Each arm of a small folding drone must click into place when open and when folded. This spring does it, acting on the round barrel at the arm's root.

- Barrel: 5.8 mm radius, 6.4 mm high, with two notches 0.35 mm deep, 45° flanks and a 0.4 mm floor.
- Seats: two upright slots, 1.6 mm wide, on a line 7.0 mm from the barrel's axis. Their closed ends are 21 mm apart, and their floor is level with the barrel's underside.
- Holding torque: about 50 N mm, without slack in the notch.
- The barrel and spring come together along the hinge axis at assembly, and the barrel must push the spring aside unaided.
- The spring rests loaded for months and slides on ABS.
- Four per drone, 800,000 a year.

Acetal springs back, slides well on ABS and can be moulded with its nose and ends in one shot. The gate is at one end, so the melt flows along the spring.

The leaf is 1.2 mm thick, 4.7 mm high and 19 mm between its end beads. The 1.7 mm beads squeeze into the 1.6 mm slots yet can rock, so the leaf bends as a simply supported beam. On the barrel it is pushed back 0.6 mm: strain is 6 × 1.2 × 0.6 / 19² = 1.2%, about 32 MPa, and the force about 7.7 N. At 5.8 mm radius on 45° flanks that gives 45 N mm before friction.

In the notch 0.3 mm of bend remains, at about 16 MPa, a stress low enough for long rest. It takes up slack because the nose's tip is 0.5 mm wide and the notch's floor 0.4 mm, so that the nose wedges between the flanks 0.05 mm off the floor. A tip as wide as the floor could land there before the flanks grip, and a notch moulded 0.05 mm too wide would leave the arm 0.5° of play; in such a notch the wider tip still wedges, 0.025 mm off the floor. The nose stands 1.2 mm high and slopes at 45° on all four sides, so its ends serve as ramps when the barrel comes in.

The model, in build123d:

```python
"""Detent leaf. The origin is in the middle of the face toward the barrel, 6.4 mm from the barrel's axis and 2.35 mm above its underside; z points to that axis, and y runs along it."""

from build123d import *

BARREL_D = 11.6
LEAF_AT, LEAF_T, LEAF_H, LEAF_SPAN, NOSE_TIP, NOTCH, PRELOAD = 6.4, 1.2, 4.7, 19, 0.5, 0.35, 0.25  # the tip is 0.1 wider than the notch's floor, so the nose wedges 0.05 short of it, which adds to the preload
KNOB_D = 1.7

reach = LEAF_AT - BARREL_D / 2 + NOTCH + PRELOAD
with BuildPart() as leaf:  # it lies flat, its nose up
    with BuildSketch(Plane.XZ):
        with Locations((0, -LEAF_T / 2)):
            Rectangle(LEAF_SPAN, LEAF_T)
            with GridLocations(LEAF_SPAN, 0, 2, 1):
                Circle(KNOB_D / 2)
    extrude(amount=LEAF_H / 2, both=True)
    with BuildSketch():  # the nose's ends slope like its flanks, so that the barrel cams it aside as the hinge closes
        Rectangle(NOSE_TIP + 2 * reach, LEAF_H)
    extrude(amount=reach, taper=45)

result = leaf.part
```
